- Holds a 3D scanner beside and ahead of a robot's tool flange, looking in across the flange's axis.
- Datum: the face it is screwed to, 88 mm across, centred on the axis. Four M6 countersunk screws sit on a 50 mm circle at 45°. A 6 mm pin on that circle at 0° stands out 7 mm.
- The scanner measures 296 x 77 x 68 mm and weighs 0.9 kg. Its ends are rounded to a radius of 16 mm toward back and front. Its back has four M4 threads on 50 x 40 mm, the 50 along its length, and a socket for an angled cable plug 69 mm from their middle, toward the outer end.
- The middle of that pattern lies 168.3 mm out from the axis, toward 0°, and 88.2 mm ahead of the datum. The back is tilted 35°, its outer end forward.
- The arm holds the scanner at any attitude, and views must repeat within 0.1 mm.
- Needed: 4,000 a year.

What matters here is sag, because it changes with the arm's attitude. I take one flat strip with a single 35° bend; a welded or bolted corner would add joints that can shift.

The strip is 70 mm wide and 8 mm thick. From the edge of the face under it to the scanner's middle is about 152 mm along the strip, so 8.8 N bends it by 8.8 x 152³ / (3 x 70,000 x 2987) = 0.05 mm. Its end also tilts by 8.8 x 152² / (2 x 70,000 x 2987) = 0.0005 rad, which shifts the view sideways by 0.15 mm at 300 mm from the scanner's back. Turned over, it bends as far the other way, so opposite attitudes differ there by 0.3 mm, three times the allowance. A view taken again at the same attitude repeats its sag, but views from different attitudes must be corrected for it before they are joined. At 5 mm thick the strip would bend 0.20 mm each way.

5052 aluminium takes the inside bend radius of 12 mm, one and a half times the thickness, where the harder 6061-T6 may crack. The outline and holes are laser cut before bending; the pin's hole is cut small and reamed, and the M6 holes are countersunk. The root is a disc 88 mm across, like the face under it, with four countersunk holes and a 6.1 mm hole for the pin, so the bracket goes back the same way round. The pin's 0.1 mm of play still lets it go back up to 0.1 x 168 / 25 = 0.7 mm off at the scanner's middle, so the scanner must be calibrated to the arm again whenever the bracket has been off. The scanner's screws come from behind, through 4.5 mm holes. Its inner end reaches back over the bend, and clears the flat root by 1.6 mm only because it is rounded.

The model, in CadQuery:

```python
"""Scanner bracket."""

import math
import cadquery as cq

CLEAR = {3: 3.4, 4: 4.5, 5: 5.5, 6: 6.6, 8: 9}
ISO_CIRCLE_R = 25
SCANNER_SHIFT = 136
SCANNER_HOLES = (50, 40)
SPACER_R = 44
MOUNT_THICK = 8
MOUNT_REACH = 174
MOUNT_WIDE = 70
MOUNT_FLAT, MOUNT_BEND, MOUNT_BEND_R, MOUNT_SINK, MOUNT_PIN_HOLE = 50, 35, 12, 13.8, 6.1


def circle_of(radius, count, start=0):
    """The (x, y) of a bolt circle."""
    return [(radius * math.cos(math.radians(start + 360 * k / count)), radius * math.sin(math.radians(start + 360 * k / count))) for k in range(count)]


def scanner_points():
    return [(SCANNER_SHIFT + a * SCANNER_HOLES[0] / 2, b * SCANNER_HOLES[1] / 2) for a in (-1, 1) for b in (-1, 1)]


MOUNT_ARM = cq.Plane(
    cq.Location((MOUNT_FLAT, 0, MOUNT_THICK + MOUNT_BEND_R), (0, 1, 0), -MOUNT_BEND) * cq.Location((0, 0, -MOUNT_BEND_R))
)  # the face that the scanner lies on

plate = (
    cq.Workplane("XY")
    .circle(SPACER_R)
    .extrude(MOUNT_THICK)
    .union(cq.Workplane("XY").box(MOUNT_FLAT, MOUNT_WIDE, MOUNT_THICK, centered=(False, True, False)))
    .faces(">Z")
    .workplane(origin=(0, 0, MOUNT_THICK))
    .pushPoints(circle_of(ISO_CIRCLE_R, 4, 45))
    .cskHole(CLEAR[6], MOUNT_SINK, 90)
    .pushPoints([(ISO_CIRCLE_R, 0)])  # for the flange's pin
    .hole(MOUNT_PIN_HOLE)
)

bend = (
    cq.Workplane("YZ", origin=(MOUNT_FLAT, 0, 0))
    .rect(MOUNT_WIDE, MOUNT_THICK, centered=(True, False))
    .revolve(MOUNT_BEND, (0, MOUNT_THICK + MOUNT_BEND_R), (-1, MOUNT_THICK + MOUNT_BEND_R))
)

arm_outline = (
    cq.Sketch()
    .push([(MOUNT_REACH / 2, 0)])
    .rect(MOUNT_REACH, MOUNT_WIDE)
    .reset()
    .vertices(">X")
    .fillet(MOUNT_BEND_R)
    .reset()
    .push(scanner_points())
    .circle(CLEAR[4] / 2, mode="s")
    .reset()
)
arm = cq.Workplane(MOUNT_ARM).placeSketch(arm_outline).extrude(-MOUNT_THICK)

result = plate.union(bend).union(arm)
```
